- Holds one tapered bearing of a robot's wrist pivot, and seals round a hollow shaft that leads cables out.
- Datum: the housing's faced boss, 149 mm across, with a 100 mm bore.
- The boss has four M6 threads, 14 mm deep, on a 124 mm circle: two on the vertical through the shaft's axis, two on the horizontal.
- The bearing cup's back lies 15 mm inside, under a pack of shims about 1 mm thick. The cage needs 92 mm of free diameter.
- The shaft is 60 mm across and ends 9 mm outside the boss. It swings against the housing. Seal: 60 x 80 x 8 mm.
- A relief valve enters the boss 8 mm inside its face, 45° from the vertical. Old grease must reach it.
- Thrust on the bearing: about 3.5 kN when the arm swings sideways.
- Paper dust outside, grease inside.
- One per robot, so 400 a year.

The retainer has to press on the cup, carry a seal and still let grease out past its own spigot.

The spigot is 99.92 mm across and 14 mm long, so it meets the shims that set the preload. Its bore is 92 mm, clear of the cage. That leaves a wall of 4 mm between the bearing room and the relief valve, so four 3 mm holes go through it, 8 mm below the flange. They lie midway between the four screws. In whichever of its four positions the retainer is fitted, one hole faces the valve.

The flange is 146 mm across and 8 mm thick, with four countersunk M6 screws on a 124 mm circle. Each sees about 0.9 kN of the thrust. The seal sits in an 80 mm seat, against a 2 mm shoulder on its air side, so grease pressure can't push it out.

C45 is stiff under the preload, and at about 0.9 kg a lighter metal would gain little. Everything round is turned from one slug, so seal and spigot run true to each other.

CAD program (build123d, mm):

```python
"""Wrist retainer."""

import math
from collections import namedtuple
from types import SimpleNamespace as Sizes
from build123d import *

LEAD_IN = 1
PITCH = {3: 0.5, 4: 0.7, 5: 0.8, 6: 1, 8: 1.25, 10: 1.5, 12: 1.75, 16: 2, 20: 2.5}
CLEARANCE = {3: 3.4, 4: 4.5, 5: 5.5, 6: 6.6, 8: 9, 10: 11, 12: 13.5, 16: 17.5, 20: 22}  # ISO 273
SUNK_HEAD = 2.24  # ISO 10642, times the thread
PIVOT_NIPPLE = 6
SLIP = 0.04
Ring = namedtuple("Ring", "name bore outer width grams")
WRIST_PIVOT = Sizes(name="Wrist", eye=84, inside=88, outside=150, sleeve=28, bearing=Ring("32013", 65, 100, 23, 630), shim=92, seal=Ring("", 75, 100, 10, 62), cap=146, circle=124, screws=4)
CAP_THICK, CAP_SCREW = 8, 6
CAP_SHOULDER = 2
RELIEF_WAY = 3  # through a cap's spigot to a relief valve
SHIM = 1  # a pack of rings under each cap, picked to give the preload
WRIST_END_SEAL = Ring("", 60, 80, 8, 38)


def corners_of(profile):
    """The half section of a round piece, from (diameter, z) corners; a third number chamfers that corner."""
    spots, points = [Vector(p[0] / 2, 0, p[1]) for p in profile], []
    for k, corner in enumerate(profile):
        beside = (spots[k - 1], spots[(k + 1) % len(spots)])
        points += [spots[k] + (other - spots[k]).normalized() * corner[2] for other in beside] if len(corner) > 2 else [spots[k]]
    return points


def section(profile):
    return Face(Wire.make_polygon(corners_of(profile)))


def spun(profile):
    return Solid.revolve(section(profile), 360, Axis.Z)


def up(z):
    return Pos(0, 0, z)


def circle_of(place, d, angles, first=0):
    """Places on a bolt circle: a count, or their angles."""
    angles = [360 * k / angles for k in range(angles)] if isinstance(angles, int) else angles
    return [place * Rot(0, 0, first + a) * Pos(d / 2, 0, 0) for a in angles]


Seat = namedtuple("Seat", "place d deep cast fit lead_in", defaults=(False, True))  # a round face or bore; cast: the hole that is there before
Drilled = namedtuple("Drilled", "place d deep tap pitch thread flat sink ream", defaults=(0, 0, 0, False, 0, 0))


def tapped(places, size, thread):
    return [Drilled(p, round(size - PITCH[size] + 0.01, 1), thread + 3 * PITCH[size], size, PITCH[size], thread) for p in places]


def sunk(places, size, deep):
    return [Drilled(p, CLEARANCE[size], deep + 1, sink=round(SUNK_HEAD * size, 2)) for p in places]


def room_of(cut):
    """What a seat or a hole takes away."""
    if isinstance(cut, Seat):
        mouth = [(cut.d, -LEAD_IN), (cut.d + 2 * LEAD_IN, 0)] if cut.fit and cut.lead_in else [(cut.d, 0)]
        return spun([(0, -cut.deep), (cut.d, -cut.deep), *mouth, (0, 0)]).moved(cut.place)
    mouth = [(cut.d, 0)]
    if cut.tap:
        mouth = [(cut.d, -cut.thread), (cut.tap, -cut.thread), (cut.tap, 0.3)]
    if cut.ream:
        mouth = [(cut.ream, -cut.deep), (cut.ream, 0)]
    if cut.sink:
        mouth = [(cut.d, (cut.d - cut.sink) / 2), (cut.sink, 0)]
    point = 0 if cut.flat else cut.d / 2 / math.tan(math.radians(59))
    return spun([(0, -cut.deep - point), (cut.d, -cut.deep), *mouth, (0, mouth[-1][1])]).moved(cut.place)


def take(*solids):
    add(list(solids), mode=Mode.SUBTRACT)


def machine(cuts):
    if cuts:
        take(*map(room_of, cuts))


WRIST_RELIEF_IN = 8  # the relief valve's depth, from the boss's face
Turned = namedtuple("Turned", "profile holes ground", defaults=((), ()))


def bearing_cap(pivot, deep, outer, circle, screws, size=CAP_SCREW, roof=0, seal=None, pocket=None, valve=None, ways=None):
    """z = 0 bears on the boss, with flange sealant; the spigot bears on the cup only. The middle is shut, has a pocket (diameter, floor), or holds a seal.
    Old grease leaves by a relief valve in the cap, or by ways through the spigot, at that level, to a valve in the boss."""
    spigot, middle, holes = pivot.bearing.outer - 2 * SLIP, [(0, CAP_THICK), (0, roof)], sunk(circle_of(up(CAP_THICK), circle, screws), size, CAP_THICK)
    if pocket:
        middle = [(0, CAP_THICK), (0, pocket[1]), pocket, (pocket[0], roof)]
    if seal:
        seat = CAP_THICK - CAP_SHOULDER
        roof = seat - seal.width
        middle = [(seal.bore + 6, CAP_THICK, 0.5), (seal.bore + 6, seat), (seal.outer, seat), (seal.outer, roof, 0.5)]
    if valve:
        holes += tapped([valve], PIVOT_NIPPLE, CAP_THICK - roof + 2)
    if ways:
        holes += [Drilled(p * Rot(0, 90, 0), RELIEF_WAY, 6) for p in circle_of(up(ways), pivot.bearing.outer, screws, 180 / screws)]
    return Turned([(pivot.shim, -deep), (spigot, -deep, 0.5), (spigot, 0), (outer, 0), (outer, CAP_THICK, 0.5), *middle, (pivot.shim, roof)], holes)


def bearing_end(pivot):
    return pivot.eye + pivot.sleeve + pivot.bearing.width


def fork_cap(pivot, **middle):
    return bearing_cap(pivot, pivot.outside - bearing_end(pivot) - SHIM, pivot.cap, pivot.circle, pivot.screws, **middle)


WRIST_RETAINER = fork_cap(WRIST_PIVOT, seal=WRIST_END_SEAL, ways=-WRIST_RELIEF_IN)
piece = WRIST_RETAINER

with BuildPart() as part:
    revolve(section(piece.profile), Axis.Z)
    machine(piece.holes)

result = part.part
```
